- Closes the end of a robot track and holds the buffers that stop a runaway carriage.
- Datum: floor level on the bed's centreline; (x, z) in mm, both sides alike.
- Beam ends: flat flanges from x = 340 to 500, z = 55 to 295, with M20 threads at (430, 145) and (430, 255). Each flange has a lug out to x = 566, z = 72 to 238, with 18 mm holes at (533, 112) and (533, 200).
- Buffers: M12 studs at (393, 390), on the inner face.
- Rail covers: outside at x = 502, top at z = 440. Their brackets need M6 threads at (444, 412) and (470, 412).
- A cable loop swings through above z = 150, between x = -195 and 245.
- Load: 35 kN outward at each buffer.
- 80 a year.

The buffers sit well above the screws, so bending of the plate between them decides everything. The lever from buffer to upper screw is 390 - 255 = 135 mm. I make each ear 180 mm wide and the plate 25 mm thick. Less the 22 mm screw hole, the stress is 35,000 × 135 / (158 × 25² / 6) = 287 MPa. S355 holds that; S235 would not.

Between the ears the plate drops to z = 150, which leaves a notch 644 mm wide for the cable loop. The 90 mm strip below joins both ears, so one piece closes the whole end.

The outline follows the covers at x = 502 and z = 440, and side lugs cover those of the flanges and repeat their 18 mm holes. Its corners are rounded by 8 mm, those of the lugs by 5 mm.

It is laser-cut from plate, with no welding. The holes are then drilled and tapped in a jig.

CAD program (build123d, mm):

```python
"""End plate. With the carriage at its buffers, a chain's loop stands in its notch; its lugs repeat those of the beam flanges.

It is drawn lying flat: Y is the height above the floor, and Z = 0 is the middle of its thickness.
"""

from build123d import *

SIDES = (-1, 1)
CLEAR = {4: 4.5, 5: 5.5, 6: 6.6, 8: 9, 10: 11, 12: 13.5, 16: 18, 20: 22}  # ISO 273 clearance holes
BED_HALF = 500
LUG_W = 66
LUG_Z = 72
LUG_TOP = 238
END_BOLTS = [(430, 145), (430, 255)]
SPLICE_X, SPLICE_LOW, SPLICE_HIGH, LUG_R = 533, 112, 200, 5
SPLICE_BOLTS = [(SPLICE_X, SPLICE_LOW), (SPLICE_X, SPLICE_HIGH)]
PAN_TOP = 150
SHEET_T = 2
COVER_TOP = 440
TOP_SCREW_XS = (444, 470)
COVER_BRACKET_Z = 412
END_T, END_Z, EAR_W, END_R = 25, 60, 180, 8
END_HALF = BED_HALF + SHEET_T
BUFFER_X = 393
BUFFER_Z = 390

notch = END_HALF - EAR_W
with BuildPart() as plate:
    with BuildSketch() as outline:
        half = [(END_HALF, END_Z), (END_HALF, COVER_TOP), (notch, COVER_TOP), (notch, PAN_TOP)]
        Polygon(*half, *[(-x, y) for x, y in half[::-1]], align=None)
        fillet(outline.vertices(), END_R)
        with Locations(*[(side * BED_HALF, (LUG_Z + LUG_TOP) / 2) for side in SIDES]):
            RectangleRounded(2 * LUG_W, LUG_TOP - LUG_Z, LUG_R)
        for side in SIDES:
            with Locations(*[(side * x, z) for x, z in END_BOLTS]):
                Circle(CLEAR[20] / 2, mode=Mode.SUBTRACT)
            with Locations(*[(side * x, z) for x, z in SPLICE_BOLTS]):
                Circle(CLEAR[16] / 2, mode=Mode.SUBTRACT)
            with Locations((side * BUFFER_X, BUFFER_Z)):
                Circle(CLEAR[12] / 2, mode=Mode.SUBTRACT)
            with Locations(*[(side * x, COVER_BRACKET_Z) for x in TOP_SCREW_XS]):
                Circle(6 / 2, mode=Mode.SUBTRACT)
    extrude(amount=END_T / 2, both=True)

result = plate.part
```
